A drone's 30 mm tail boom slides forward into the fuselage, and this cross frame holds the boom's front end, where tail loads press it sideways or up and down with up to 80 N. Measured from the propeller axis, the boom's centre is 5 mm up, the floor's top face 76.5 mm down, and the skin is about 108 mm wide inside with its roof 48 mm up; a 3 mm equipment deck with its top 47 mm down ends in the frame with a tongue 30 mm wide, and two 3 mm keels below it butt against the front face 23.5 mm each side of centre. A funnel with a 46.3 mm flange is glued round the boom's hole at the back, cooling air must pass aft and water must pass along the floor, and we need 300 a year.

The frame only has to spread 80 N into the skin, so I cut it from 3 mm plywood by laser, which needs no tooling. On the 30 mm boom that load presses on about 90 mm², less than 1 MPa.

The boom's hole is 30.3 mm, so the tube slides in by hand without rattling. The outline follows the skin with a 0.1 mm glue gap. A 20 mm tab drops into the floor, and a 30.2 mm slot takes the deck's tongue, so the parts set each other's position before the glue cures.

Air passes through two openings of 18 × 56 mm beside the boom. Their inner edges stand 24 mm from the centre, just outside the funnel's flange, which therefore has a full seat. The wood below them stays solid where the keels butt. A 5 mm radius cut from each lower corner lets water through.

CAD program (CadQuery, mm):

```python
"""Tail frame. Holds the front end of the boom tube.

Drawn lying flat: the origin is on the propeller axis, y is up, and z = 0 is the rear face.
"""

import math
import cadquery as cq

BOND = 0.1  # glue line
PLY, FLOOR_PLY = 3, 1.5
HULL = [
    (0, 27.5, -27.5, 27.5, 0, 2, 2), (3, 33, -37, 33, -1, 2.1, 2), (10, 41, -49, 39, -2, 2.3, 2),
    (25, 50, -66, 46, -5, 2.4, 2.1), (60, 58, -93, 57, -12, 2.5, 2.2), (120, 62, -120, 72, -17, 2.6, 2.3),
    (220, 63, -142, 88, -18, 2.7, 2.5), (320, 63, -149, 94, -18, 2.8, 2.8), (450, 63, -148, 94, -17, 2.8, 3.2),
    (570, 63, -141, 87, -15, 2.8, 3.2), (680, 63, -132, 69, -12, 2.7, 3), (760, 60, -118, 55, -9, 2.6, 2.8),
    (820, 53, -92, 48, -6, 2.6, 2.4), (880, 47, -67, 43, -3, 2.6, 2.1), (1000, 38, -45, 37, 0, 2.4, 2),
    (1200, 31, -29, 33, 2, 2.2, 2), (1450, 27, -21, 30, 4, 2.2, 2), (1620, 24, -16, 29, 6, 2.1, 2),
    (1700, 21, -11, 26, 6, 2, 2),
]
POD_WALL = 1.1
SEAM_Z, SEAM_KINK, SEAM_SLOPE = -78, 300, 5.5  # the floor's underside is level aft of the kink and rises to the nose
TAIL_FRAME = 800
DECK_TAB = 30
FRAME_TAB = 20
LIMBER_R = 5
AVIONICS_Z = -47
BOOM_TUBE_Z = 5
BOOM_TUBE_D = 30
BOOM_SEAT_D = BOOM_TUBE_D + 0.3


def between(rows, at, warp=float):
    """The row at any place, on curves that pass through the given rows and never overshoot them."""
    keys = [warp(r[0]) for r in rows]
    rates = [[(v - u) / (q - p) for u, v in zip(a[1:], b[1:])] for a, b, p, q in zip(rows, rows[1:], keys, keys[1:])]
    slopes = [rates[0], *([2 * p * q / (p + q) if p * q > 0 else 0 for p, q in zip(a, b)] for a, b in zip(rates, rates[1:])), rates[-1]]
    k = min(max(sum(key <= warp(at) for key in keys) - 1, 0), len(rows) - 2)
    h = keys[k + 1] - keys[k]
    t = (warp(at) - keys[k]) / h
    return [(1 + 2 * t) * (1 - t) ** 2 * a + t * (1 - t) ** 2 * h * p + t * t * (3 - 2 * t) * b + t * t * (t - 1) * h * q
            for a, b, p, q in zip(rows[k][1:], rows[k + 1][1:], slopes[k], slopes[k + 1])]


def nose_warp(y):
    """Spreads the stations of the blunt nose."""
    return math.sqrt(y + 4)


def hull_point(y, angle, inset=0):
    """A point of the hull's section; angle runs from -90 at the keel to 90 at the top, and inset is square to the skin."""
    if inset:
        point = hull_point(y, angle)
        normal = (hull_point(y, angle + 1) - hull_point(y, angle - 1)).cross(hull_point(y + 0.5, angle) - hull_point(y - 0.5, angle)).normalized()
        inward = cq.Vector(normal.x, 0, normal.z)
        return point + inward * (inset / inward.Length ** 2)
    half, keel, top, widest, above, below = between(HULL, y, nose_warp)
    sin, cos = math.sin(math.radians(angle)), math.cos(math.radians(angle))
    high, power = (top - widest, above) if sin > 0 else (widest - keel, below)
    reach = (abs(sin) ** power + abs(cos) ** power) ** (-1 / power)
    return cq.Vector(half * reach * cos, y, widest + high * reach * sin)


def hull_half_width(y, z, inset):
    low, high = -90, 90
    for _ in range(20):
        low, high = ((low + high) / 2, high) if hull_point(y, (low + high) / 2, inset).z < z else (low, (low + high) / 2)
    return hull_point(y, low, inset).x


def seam_z(y):
    return SEAM_Z + max(SEAM_KINK - y, 0) * math.tan(math.radians(SEAM_SLOPE))


def block(x, z0, z1, width):
    """A rectangular piece as thick as the frame."""
    return cq.Workplane("XY", origin=(x, (z0 + z1) / 2, 0)).rect(width, z1 - z0).extrude(PLY)


def frame_blank(station, top=100):
    """The inside of the skin at a frame, from the floor up."""
    points = [min((hull_point(y, a, POD_WALL + BOND) for y in (station, station + PLY)), key=lambda p: math.hypot(p.x, p.z)) for a in range(-90, 270, 10)]
    return (
        cq.Workplane("XY")
        .spline([(p.x, p.z) for p in points], periodic=True, makeWire=True)
        .extrude(PLY)
        .intersect(block(0, seam_z(station) + FLOOR_PLY, top, 200))
    )


# A tab keys it into the floor, and water passes its lower corners.
foot = seam_z(TAIL_FRAME) + FLOOR_PLY
tab = block(0, foot - FLOOR_PLY + 3 * BOND, foot + 1, FRAME_TAB)
limber_x = hull_half_width(TAIL_FRAME, foot, POD_WALL)
limbers = cq.Workplane("XY").pushPoints([(limber_x, foot), (-limber_x, foot)]).circle(LIMBER_R).extrude(PLY)

mortise = block(0, AVIONICS_Z - PLY - BOND, AVIONICS_Z + BOND, DECK_TAB + 2 * BOND)
seat = cq.Workplane("XY").center(0, BOOM_TUBE_Z).circle(BOOM_SEAT_D / 2).extrude(PLY)

result = frame_blank(TAIL_FRAME).union(tab).cut(mortise).cut(seat)
for x in (-33, 33):
    result = result.cut(block(x, -38, 18, 18).edges("|Z").fillet(8))
result = result.cut(limbers)
```
